This cover keeps dust thrown up by a solar cleaning robot's rotating brush away from the parts above and beside it. It also ties together the two plates that carry the brush. 200 a year.

Heights are above the glass, x from the midline:

- Brush: 140 mm diameter, centred at height 65.
- Bearing plates: inner faces 2348 mm apart, each with holes for M5 screws (tapped in one plate, 5.5 mm through in the other) at height 166, x = ±40 and ±58, on shoulders that reach up to 173. A screwdriver must reach these from above the cover.
- Wheels on both sides: nearest point at x = ±80.
- Motor over one end, for the first 126 mm: underside at 149.5.
- Cover and brush are lowered together by up to 15 mm and must stay at least 10 mm off the glass.
- Outdoors, dry dust and rain.

Only 10 mm lies between the brush's side and a wheel, so the cover has to be thin sheet. I use 1.2 mm 5052-H32, laser-cut and folded to a channel 154 mm wide. It clears the bristles by 5.8 mm and the wheels by 3 mm.

The top is at 146, under the motor. The sides end at 30, which leaves 15 mm to the glass with the brush fully lowered. The folded section is stiff enough: about 2.9 kg over 2348 mm makes the channel sag only 0.1 mm.

Two ears at each end stand up from the top to 173, so their screws can be reached from above. Each is 30 mm wide with two 5.5 mm holes. The ears are folded first and the long sides after them. The channel stops 4.2 mm short of each bearing plate, which leaves room for the ears' bends.

The part in CadQuery (millimetres):

```python
"""Lower hood."""

import cadquery as cq

LOWER_Y = -64
JOINT_Y = 2300  # LOWER_Y and JOINT_Y are the outer faces of the two bearing plates
CLEAR = {3: 3.4, 4: 4.5, 5: 5.5, 6: 6.6, 8: 9, 10: 10.5}  # clearance holes
PLATE_T = 8
HOOD_T, HOOD_HALF, HOOD_BOTTOM, HOOD_TOP, HOOD_BEND = 1.2, 77, 30, 146, 3
EAR_X, EAR_W, EAR_PAIR, EAR_H, EAR_TOP = 49, 30, 9, 166, 173  # the ears stand on the hood, where a driver reaches them
LOWER_HOOD_L = JOINT_Y - LOWER_Y - 2 * PLATE_T
SIDES = {-1: "left", 1: "right"}

EAR_SCREWS = [(side * EAR_X + k * EAR_PAIR, EAR_H) for side in SIDES for k in (-1, 1)]
length = LOWER_HOOD_L

start, under = HOOD_BEND + HOOD_T, HOOD_TOP - HOOD_T
inside = HOOD_HALF - HOOD_T

ears = (
    cq.Workplane("YZ", origin=(EAR_X, 0, 0))
    .moveTo(0, EAR_TOP)
    .lineTo(0, under + start)
    .tangentArcPoint((start, -start))
    .lineTo(2 * start, under)
    .lineTo(2 * start, HOOD_TOP)
    .lineTo(start, HOOD_TOP)
    .tangentArcPoint((-HOOD_BEND, HOOD_BEND))
    .lineTo(HOOD_T, EAR_TOP)
    .close()
    .extrude(EAR_W / 2, both=True)
    .mirror("YZ", (0, 0, 0), union=True)
    .mirror("XZ", (0, length / 2, 0), union=True)
)

shield = (
    cq.Workplane("XZ", origin=(0, start, 0))
    .moveTo(HOOD_HALF, HOOD_BOTTOM)
    .lineTo(HOOD_HALF, HOOD_TOP - start)
    .tangentArcPoint((-start, start))
    .lineTo(start - HOOD_HALF, HOOD_TOP)
    .tangentArcPoint((-start, -start))
    .lineTo(-HOOD_HALF, HOOD_BOTTOM)
    .lineTo(-inside, HOOD_BOTTOM)
    .lineTo(-inside, under - HOOD_BEND)
    .tangentArcPoint((HOOD_BEND, HOOD_BEND))
    .lineTo(inside - HOOD_BEND, under)
    .tangentArcPoint((HOOD_BEND, -HOOD_BEND))
    .lineTo(inside, HOOD_BOTTOM)
    .close()
    .extrude(-(length - 2 * start))
    .union(ears)
)

screws = cq.Workplane("XZ").pushPoints(EAR_SCREWS).circle(CLEAR[5] / 2).extrude(-length)

result = shield.cut(screws)
```
